A robot's left gripper has one moving jaw, built in two halves round the servo that drives it. This is the rear half, which steadies the jaw on the side away from the servo's output. From the jaw's axis, x runs outward and z up; depth runs backward from the hand's middle. A fixed stub 8 mm in diameter stands on the axis from depth 21.5 to 25.5 mm. The servo between the halves has corners at a radius of 23 mm. The front half meets this one at depth −15 mm, and its 2.2 mm tapping screws come through at x 16, z −36 and at x 10.5, z −49.5. When shut, the jaw's tip stands 0.3 mm off the fixed fingertip, whose face lies at x −8, between z −60 and −51. It opens by 60°, and the servo's 3.5 N m peak gives 64 N at the tip. Yearly need: 150.

The front half hangs on the servo's output, and without support behind, a grip off the middle would twist it. So this half has a cheek 3.5 mm thick that turns on the stub. Its hole is 8.6 mm, loose enough not to fight the servo's own bearing.

Between the cheeks, the finger's body stays outside a radius of 24.5 mm, which clears the servo's corners by 1.5 mm as the jaw swings. Below, it curves round an open loop to a flat tip 9 mm high. The back slopes in from depth 25.5 to 15 mm, which slims the fingertip.

The body is still over 30 mm deep and about 17 mm wide at z −36. There 64 N at the tip gives about 1 MPa, so nylon is strong enough. I print it in PA12 powder, with 1.7 mm pilot holes 8 mm deep for the tapping screws.

CAD program (CadQuery, mm):

```python
"""Left jaw finger."""

import cadquery as cq

TAPPING_PILOT = 1.7
SERVO_LENGTH = 37
SERVO_CORNER = 23
PALM_PLATE, JAW_PLATE, FINGER_SPLIT, FINGER_BACK, JAW_TIP = 3, 3.5, -15, 15, (-8, -60)
JAW_STUB = 8
JAW_HOLES = ((16, -36), (10.5, -49.5))

PALM_Y = SERVO_LENGTH / 2
JAW_Y = PALM_Y + PALM_PLATE + 0.5


def jaw_prism(y0, y1):
    """The jaw's full outline between two depths."""
    x, z = JAW_TIP[0] + 0.3, JAW_TIP[1]
    return (
        cq.Workplane("XZ", origin=(0, y1, 0))
        .moveTo(0, -16.5)
        .threePointArc((-16.5, 0), (0, 16.5))
        .spline(
            [(6, 15.7), (15, 11), (23, -2), (25.5, -18), (23, -40), (15, -55.5), (4, z - 0.3), (x, z)],
            includeCurrent=True,
        )
        .lineTo(x, z + 9)
        .spline([(0, -50), (5.5, -45), (7, -35), (5.5, -23), (0, -16.5)], includeCurrent=True)
        .close()
        .extrude(y1 - y0)
    )


def jaw_body(y0, y1):
    """The jaw's outline between two depths, outside the circle that the servo's corners sweep."""
    sweep = cq.Workplane("XZ", origin=(0, 30, 0)).circle(SERVO_CORNER + 1.5).extrude(60)
    top = cq.Workplane("XY", origin=(0, 0, -13)).box(60, 60, 43, centered=(True, True, False))
    return jaw_prism(y0, y1).cut(sweep).cut(top)


def jaw_finger():
    """The jaw's rear half, with the cheek that turns on the palm's stub."""
    back = JAW_Y + JAW_PLATE
    slope = (
        cq.Workplane("YZ", origin=(-30, 0, 0))
        .polyline([(back, -19), (FINGER_BACK, -42), (FINGER_BACK, -70), (back, -70)])
        .close()
        .extrude(60)
    )
    pivot = cq.Workplane("XZ", origin=(0, back, 0)).circle((JAW_STUB + 0.6) / 2).extrude(JAW_PLATE)
    pilots = (
        cq.Workplane("XZ", origin=(0, FINGER_SPLIT, 0))
        .pushPoints(JAW_HOLES)
        .circle(TAPPING_PILOT / 2)
        .extrude(-8)
    )
    return (
        jaw_body(FINGER_SPLIT, JAW_Y)
        .union(jaw_prism(JAW_Y, back))
        .cut(slope)
        .cut(pivot)
        .cut(pilots)
    )


result = jaw_finger()
```
